Two sockets on the side of an outdoor instrument need a cover against dust and rain that can't get lost. A user opens it with a thumbnail, often several times a day.

Take depth from the floor of the recess it sits in, width from the recess's middle, and height from the ground (mm):
- recess 18 wide, from height 50 to 85, corners R2; 0.5 deep at the top, 0.9 at the bottom
- USB opening 11.2 x 9, corners R1, centred at height 55.9, through the wall
- DC socket flange 13.8 across, standing 2 out, at height 69.5
- a 2.6 hole at height 82, through a wall 1.7 thick, to hold on by

It must swing clear of both sockets while it stays attached. Temperatures run from −10 to +50 °C. We need 3,000 a year.

Hinge, plug and tether can all be one piece if the material bends and seals, so the flap is pressed from EPDM.

The plate is 17.6 x 34.6 and 3 thick, 0.2 smaller than the recess all round. A groove across the back at height 78.7 leaves a web 1.2 thick. The flap bends there, above the DC socket, and everything below swings clear.

Above the groove, a tether with a 2.5 shank goes through the wall. Its 3.6 barb squeezes through the 2.6 hole and holds behind it.

A plug 1.2 long enters the USB opening. It is 0.25 larger all round, so it seals and keeps the flap shut. A round pocket, 14.4 across and 2.1 deep, clears the DC flange.

The pull tab is 8 wide and hangs 3.5 below the recess. Its back is 0.7 off the wall there, enough for a nail.

The part in OpenSCAD (millimetres):

```openscad
// Port flap. Origin: the floor of its recess, at the middle of the ports.

$fn = 96;
eps = 0.01;

FLAP_W = 18;
FLAP_Z = [50, 85];
FLAP_HINGE = 78.7;
FLAP_TAB = [8, 3.5];
NAIL_GAP = 1.6;
USB_Z = 55.9;
USB_HOLE = [11.2, 9];  // USB micro-B, whose plug's overmould is 10.6 x 8.5 at most
JACK_Z = 69.5;
JACK_FLANGE = 13.8;

low = FLAP_Z[0];
high = FLAP_Z[1];

// Lays x and y along y and z, centred at height z; up becomes +x.
module across(x, z) {
    translate([x, 0, z]) rotate([90, 0, 90]) children();
}

// A rectangle with its corners rounded.
module outline(w, h, r) {
    offset(r = r) square([w - 2 * r, h - 2 * r], center = true);
}

// A rounded plate from z = 0 down, narrowing by the angle taper.
module tapered_plate(w, h, r, depth, taper) {
    hull()
        for (x = [-1, 1], y = [-1, 1])
            translate([x * (w / 2 - r), y * (h / 2 - r), -depth])
                cylinder(h = depth, r1 = r - depth * tan(taper), r2 = r);
}

module usb_outline(grow) {
    outline(USB_HOLE[0] + 2 * grow, USB_HOLE[1] + 2 * grow, 1 + grow);
}

module flap_hinge() {
    across(-1.8, FLAP_HINGE)
        linear_extrude(1.8 + eps) square([FLAP_W, 1.6], center = true);
}

// pull tab; a nail goes behind it
module tab() {
    across(-NAIL_GAP, low + (2 - FLAP_TAB[1]) / 2)
        tapered_plate(FLAP_TAB[0], FLAP_TAB[1] + 2, 2, 3.6 - NAIL_GAP, 5);
}

module tether() {
    across(0, high - 3)
        rotate_extrude()
            polygon([[0, -eps], [1.25, -eps], [1.25, 1.8], [1.8, 1.8], [0.8, 3.8], [0, 3.8]]);
}

module flap() {
    difference() {
        union() {
            across(0, (low + high) / 2)
                tapered_plate(FLAP_W - 0.4, high - low - 0.4, 2, 3, 5);
            tab();
        }
        across(-2.1, JACK_Z) cylinder(h = 2.1 + eps, d = JACK_FLANGE + 0.6);
        flap_hinge();
    }

    // plugs the USB opening
    across(-eps, USB_Z) linear_extrude(1.2 + eps) usb_outline(0.25);

    tether();
}

flap();
```
